Two side members tie an electronics rack together inside a dry hull tube. Design one that fits either side; we use 24 a year.

The rack has a 4 mm end plate at each end, 338.5 mm apart on their inner faces. The front one is the datum. Each plate takes one countersunk M4 × 12 screw per member, 84 mm from the rack's centreline and 6 mm below the deck's underside.

A 4 mm deck lies on top. M4 × 10 screws come down through it at 22, 167 and 312 mm, also 84 mm from the centreline.

The loaded rack weighs 3.5 kg. The worst case is assembly, when it stands out level from its front plate alone; take the weight at mid-length. The member may be up to 20 mm wide and 20 mm high.

A plain square bar does this without any machined profile: 12 × 12 mm 6061 aluminium, sawn to 338.5 mm, drilled and tapped.

Standing out from the front plate, each rail carries half of 34 N at 170 mm, about 2.9 N·m. Beside a cross hole 8 mm of width is left, with a section modulus of 8 × 12² / 6 = 192 mm³, so the stress stays near 15 MPa. The end screw holds this moment over half the bar's height: 2,900 / 6 = about 480 N, which an M4 takes easily.

Each end has an M4 thread 10 mm deep on the bar's axis; the screw uses 8 mm of it. Three M4 holes go right through from the top at 22, 167 and 312 mm. Being through holes, they are easy to tap, and the same bar serves either side. The first lies well beyond the end thread, so the two do not meet.

The part in build123d (millimetres):

```python
"""Control rail, stood on its front end: z = 0 lies on the inner face of the front plate, z points aft, and the deck lies on the +y side."""

from collections import namedtuple
from functools import cache
from math import cos, radians, sin, tan
from build123d import *

TOP = 90
RING_AT = (670, 1125, 1480)
CONE_AT = 1740
PITCH = {3: 0.5, 4: 0.7, 5: 0.8, 6: 1, 8: 1.25, 10: 1, 12: 1, 15: 1, 16: 1.5, 17: 1}
DRILL_POINT = 118
SPIGOT_L = 40
RIB_T = 8
CORE_SCREWS_AT = (1630, 1674)
FRAME_T = 4
FRAME_FLOAT = 0.5
RAIL, MID_RAIL, LOW_RAIL, RAIL_THREAD = 12, (84, -6), (50, -70), 10
RIB_FACE = RIB_T / 2
Rack = namedtuple("Rack", "front aft rail deck_w deck_front deck_aft screws")
BATTERY_RACK = Rack(RING_AT[0] + RIB_FACE, RING_AT[1] - RIB_FACE - FRAME_FLOAT, LOW_RAIL, 142, 702, 1092, (709, 897, 1085))
CONTROL_RACK = Rack(RING_AT[1] + RIB_FACE, RING_AT[2] - RIB_FACE - FRAME_FLOAT, MID_RAIL, 182, 1144, 1458, (1155, 1300, 1445))
TAIL_RACK = Rack(RING_AT[2] + RIB_FACE + FRAME_FLOAT, CONE_AT - SPIGOT_L, MID_RAIL, 182, 1498, 1598, (1508, 1588))
SKIDS_AT = (740, 1057)
SKID_SCREWS = (-10, 10)


def polar(r, angle):
    return r * cos(radians(angle)), r * sin(radians(angle))


def radial(angle, z, r):
    """A place on a round piece: its z points out from the axis, its x aft."""
    return Plane((*polar(r, angle), z), x_dir=(0, 0, 1), z_dir=(*polar(1, angle), 0)).location


FLIP = Rot(0, 180, 0)


def half_section(*corners, arcs=None):
    """Half the section of a turned piece. A corner is (r, z) or (r, z, chamfer); arcs gives the radius from a corner to the next."""
    with BuildSketch(Plane.XZ) as section:
        with BuildLine():
            for k, (a, b) in enumerate(zip(corners, corners[1:] + corners[:1])):
                if arcs and k in arcs:
                    RadiusArc(a[:2], b[:2], arcs[k])
                else:
                    Line(a[:2], b[:2])
        make_face()
        for r, z, size in (c for c in corners if len(c) == 3):
            chamfer(section.vertices().sort_by_distance((r, z, 0))[0], size)
    return section.sketch


def turned(*corners, arcs=None):
    with BuildPart() as solid:
        revolve(half_section(*corners, arcs=arcs), Axis.Z)
    return solid.part


def sleeve(d, bore, z0, z1, edge=0):
    """A plain ring, with its edges broken if edge is given."""
    return turned(*[(r, z, edge) if edge and r else (r, z) for r, z in ((bore / 2, z0), (d / 2, z0), (d / 2, z1), (bore / 2, z1))])


def tap_drill(m):
    return round(m - PITCH[m] + 0.01, 1)


def drill_depth(m, depth, flat=False):
    return depth + (1.6 if flat else 2) * PITCH[m]


@cache
def blind_thread(m, depth, flat=False):
    """A tapped blind hole below z = 0; in a thin wall it is drilled flat."""
    r, deep = tap_drill(m) / 2, drill_depth(m, depth, flat)
    return turned((0, 1), (m / 2, 1), (m / 2, -depth), (r, -depth), (r, -deep), (0, -deep - (not flat) * r / tan(radians(DRILL_POINT / 2))))


@cache
def plain_hole(d, depth):
    return sleeve(d, 0, -depth, 1)


def cut(tool, *places):
    """Takes a hole or groove out of the piece that is being built, at each place."""
    with Locations(*(places or [Pos()])):
        add(tool, mode=Mode.SUBTRACT)


def rail_length(rack):
    return rack.aft - rack.front - 2 * FRAME_T


def rail_holes(rack):
    more = {TAIL_RACK: CORE_SCREWS_AT, BATTERY_RACK: [s + z for s in SKIDS_AT for z in SKID_SCREWS]}.get(rack, ())
    return [radial(TOP, s - rack.front - FRAME_T, RAIL / 2) for s in (*rack.screws, *more)]


rack = CONTROL_RACK

with BuildPart() as bar:
    with BuildSketch():
        Rectangle(RAIL, RAIL)
    extrude(amount=rail_length(rack))
    cut(blind_thread(4, RAIL_THREAD), FLIP, Pos(0, 0, rail_length(rack)))
    cut(plain_hole(4, RAIL + 1), *rail_holes(rack))

result = bar.part
```
